A plug-in valve on a vacuum manifold is held in its socket by two wedged Luer cones. This part locks them by hand. The datum is the top face of a bead on the valve's stem; distances run downward.

- Valve: the bead is 6.5 mm across. Above it is a neck of 6 mm diameter, 1.8 mm high, under a 6.7 mm shoulder. The male cone's tip, at 10.4 mm, must stand at least 2.1 mm past this part.
- Socket: mouth at 4.6 mm, with two lugs 7.78 mm across and 3.4 mm wide, undersides centred at 5.4 mm. Cone tolerances move it 2.2 mm down or 1.5 mm up.
- Thread: Luer lock, right hand, two starts, lead 5 mm, 8 mm major diameter.
- Turns freely on the valve, and stays on it when undone.
- Finger-tightened to 100 N mm.
- The valve's handle passes 6.7 mm from the axis.
- Wiped with ethanol or bleach, 4 to 40 °C.
- Quantity: 30,000 a year.

To stay on the valve yet turn freely, the collar needs a closed ring that snaps over the bead. A 6.2 mm ring stretches 0.3 / 6.2 = 4.8% over 6.5 mm, which polypropylene bears. At 1.5 mm thick it has 0.3 mm of play in the neck, and when tightened it pulls the bead down.

The sleeve is 9.7 mm long, so its mouth lies 8.2 mm below the bead's face and the cone's tip stands 2.2 mm past it. The thread runs 5.5 mm from the mouth, or 1.1 turns of each start, to catch the lugs across the cones' scatter.

Injection moulding suits the number, but a 5 mm lead is too coarse for this shop's unscrewing cores. The blank therefore has a plain bore of about 7 mm, and the thread is chased on a lathe, running out into an 8.1 mm relief. Eight small ribs give grip. At 5.5 mm from the axis they clear the handle by 1.2 mm, and 100 N mm needs about 18 N there.

CAD program (build123d, mm):

```python
"""Lock collar. Swivel nut: its two-start thread takes the socket's lugs, and its ring pulls the valve's bead down.

z = 0 is the collar's mouth and z runs upward; the bead's top face, the brief's datum, is at z = 8.2.
"""

from math import asin, pi
from build123d import *

LUER_L = 8.5
LUER_IN = 5.8
LUG_D = 7.78
LUG_T = 1.2
LUG_W = 3.4
LOCK_D, LOCK_CREST, LOCK_LEAD = 8, 7, 5  # right hand, two starts
LUG_RISE = LOCK_LEAD * asin(2 * LUG_W / (LUG_D + LOCK_CREST)) / pi  # a lug's underside follows the thread
CONNECTOR_H = 10.5
COLLAR_D, COLLAR_TOP_D, COLLAR_H, SKIRT_H = 10.4, 9.8, 9.7, 8.5
RIBS, RIB_D, RIB_PROUD = 8, 1.2, 0.3
RING_D, RING_T = 6.2, 1.5  # snaps over the valve's bead
LOCK_DRAFT, LOCK_GROOVE = 0.08, 1.6
THREAD_L, RELIEF_D, RELIEF_END = 5.5, 8.1, 8
COCK_Z = 24
CATCH_H = 1.9
TIP_Z = CONNECTOR_H - LUER_IN - COCK_Z
GROOVE_Z = TIP_Z + LUER_L + CATCH_H
COLLAR_Z = COCK_Z + GROOVE_Z + RING_T - COLLAR_H
LUG_Z = CONNECTOR_H - LUG_T + LUG_RISE / 2 - COLLAR_Z  # where the lugs bear, above the collar's mouth
UP = (Align.CENTER, Align.CENTER, Align.MIN)


def turned(*profile):
    """A solid about Z, through points (diameter, z)."""
    with BuildPart() as part:
        with BuildSketch(Plane.XZ):
            Polygon(*[(d / 2, z) for d, z in profile], align=None)
        revolve(axis=Axis.Z)
    return part.part


def collar_blank():
    """The collar as moulded, with a plain bore at the thread's crests."""
    ring = COLLAR_H - RING_T
    bore = [(RING_D + 0.2, COLLAR_H), (RING_D, COLLAR_H - 0.3), (RING_D, ring), (LOCK_CREST - LOCK_DRAFT, ring), (LOCK_CREST + LOCK_DRAFT, 0.3), (LUG_D, 0)]
    sleeve = turned((COLLAR_D, 0), (COLLAR_D - 0.2, SKIRT_H), (COLLAR_TOP_D, COLLAR_H), *bore)
    with BuildPart() as part:
        add(sleeve)
        with PolarLocations((COLLAR_D - RIB_D) / 2 + RIB_PROUD, RIBS):
            Cone(RIB_D / 2, RIB_D / 2 - 0.1, SKIRT_H - 0.5, align=UP)
    return part.part


blank, start = collar_blank(), LUG_Z - LOCK_LEAD
with BuildPart() as groove:
    with BuildSketch(Plane.XZ), Locations((LOCK_D / 2, start)):
        Rectangle(1, LOCK_GROOVE, align=(Align.MAX, Align.MIN))
    sweep(path=Edge.make_helix(LOCK_LEAD, THREAD_L - start + 0.3, LOCK_D / 2, (0, 0, start)), is_frenet=True)
with BuildPart() as part:
    add(blank)
    with PolarLocations(0, 2):
        add(groove.part, mode=Mode.SUBTRACT)
    with Locations((0, 0, THREAD_L)):
        Cylinder(RELIEF_D / 2, RELIEF_END - THREAD_L, align=UP, mode=Mode.SUBTRACT)

result = part.part
```
